- Carries one corner of a hand-pushed toy truck and turns freely on a fixed place along its axle.
- Datum: axle centre. The axle is a 3 mm steel rod, 19.5 mm above the table.
- Inner neighbour: a flat disc of 18 mm diameter. Outer neighbour: a sleeve of 8.5 mm diameter. There are 3.5 mm between them.
- The deck's underside is 29 mm above the axle.
- Worst load: 43 N downwards, when a hand leans on a corner of the roof. Normal load is below 2 N.
- Slow rolling on a table, indoors, without oil.
- 12,000 a year, at the lowest cost.

With the axle 19.5 mm up, the wheel is 39 mm in diameter. A single layer of 3 mm MDF fits the 3.5 mm space with 0.25 mm on each side, and the laser cuts rim, spokes and bore in one pass. No bush is needed: at 43 N the bore sees 43 / (3 × 3) = 4.8 MPa, and in normal use under 0.3 MPa.

The bore is 3.3 mm, for free running on the 3 mm rod. Four openings between radii of 7.4 and 11.7 mm leave four spokes 2 mm wide. If one spoke took the whole 43 N, it would see 43 / 6 = 7 MPa. The openings have 2 mm corner radii, so the spokes widen into hub and rim. A small triangular window sits at the end of each spoke, and 5.8 mm of solid rim remains outside it.

The model, in CadQuery:

```python
"""Wheel."""

import cadquery as cq

BOARD = 3
WHEEL_D = 39
AXLE_HOLE = 3.3
SPOKES = 4
SPOKE_WIDE = 2
HUB_R, RIM_R, OPENING_R = 7.4, 11.7, 2
DART = (10.7, 13.7, 2.1, 0.7)

tip, base, half, corner = DART
spokes = (
    cq.Workplane("XY")
    .polarArray(RIM_R, 0, 360, SPOKES)
    .rect(RIM_R, SPOKE_WIDE)
    .extrude(BOARD)
)
openings = (
    cq.Workplane("XY")
    .circle(RIM_R)
    .circle(HUB_R)
    .extrude(BOARD)
    .cut(spokes)
    .edges("|Z")
    .fillet(OPENING_R)
)
dart = (
    cq.Workplane("XY")
    .polyline([(tip, 0), (base, -half), (base, half)])
    .close()
    .extrude(BOARD)
    .edges("|Z")
    .fillet(corner)
)

result = (
    cq.Workplane("XY")
    .circle(WHEEL_D / 2)
    .circle(AXLE_HOLE / 2)
    .extrude(BOARD)
    .cut(openings)
)
for i in range(SPOKES):
    result = result.cut(dart.rotate((0, 0, 0), (0, 0, 1), i * 360 / SPOKES))
```
